We need the corner post that joins the base pan and top pan of a countertop drinks machine. Four go in each machine, 12,000 a year.

Heights are from the base pan's underside. The pans are 1.5 mm sheet with flanges turned towards each other, and the post stands inside the corner where two flanges meet at 90 degrees. The clear height between the pans is 1.5 to 352.5 mm, but their bends have a 1.5 mm inside radius, so only 3 to 351 mm is flat. Each flange has a 3.3 mm hole for a 3.2 mm blind rivet, 12.5 mm from the post's outer corner, at heights 16 and 343 mm. In each corner a foot's M8 nut, 13 mm across flats, stands on the base pan, and its stud reaches a height of 12 mm. Its centre is 10.5 mm from the post's outer corner along one flange and 11.5 mm (front) or 29.5 mm (rear) along the other.

With the bowls full and a customer tugging at a tap, one post carries about 200 N downwards. The air inside is damp. Any post should fit any corner, either way up.

An angle gives each pair of flanges a flat face to rivet to. I cut and bend it from 1.5 mm galvanised sheet, which stands the damp without paint.

The legs are 25 mm wide, so the rivet holes, 12.5 mm from the corner, lie in their middle. At the holes about 61 mm² of steel remains, and 200 N gives some 3 MPa; the thickness is there for riveting and handling rather than for strength.

The post is 342 mm long and runs from 8.5 to 350.5 mm, clear of both pans' bends. The foot's nut, 15 mm across its corners, stays 1.5 mm clear of the nearer leg. Each hole is then 7.5 mm from the nearest end. The inside bend radius is one thickness, 1.5 mm. Both legs and both ends are alike, so the post can't be fitted the wrong way.

The part in CadQuery (millimetres):

```python
"""Upright. z = 0 is at its middle, 179.5 above the base pan's underside."""

import cadquery as cq

BASE_Z = 38
TOP_Z = 392
STEEL = 1.5
UPRIGHT_LEG, UPRIGHT_GAP, RIVET_D, RIVET_IN, RIVET_UP = 25, 3.5, 3.3, 14, 11
RIVET_RISE = 5  # the uprights' lower rivets stand higher, so that they pass over the feet's nuts while they are set

half, rivet = (TOP_Z - BASE_Z - RIVET_RISE) / 2, RIVET_IN - STEEL

# its outer corner lies on the z axis
result = (
    cq.Workplane("XY")
    .moveTo(2 * STEEL, 0)
    .lineTo(UPRIGHT_LEG, 0)
    .lineTo(UPRIGHT_LEG, STEEL)
    .lineTo(2 * STEEL, STEEL)
    .tangentArcPoint((STEEL, 2 * STEEL), relative=False)
    .lineTo(STEEL, UPRIGHT_LEG)
    .lineTo(0, UPRIGHT_LEG)
    .lineTo(0, 2 * STEEL)
    .tangentArcPoint((2 * STEEL, 0), relative=False)
    .close()
    .extrude(half - UPRIGHT_GAP, both=True)
)

for plane in ("XZ", "YZ"):
    rivets = (
        cq.Workplane(plane)
        .pushPoints([(rivet, half - RIVET_UP), (rivet, RIVET_UP - half)])
        .circle(RIVET_D / 2)
        .extrude(2 * STEEL, both=True)
    )
    result = result.cut(rivets)
```
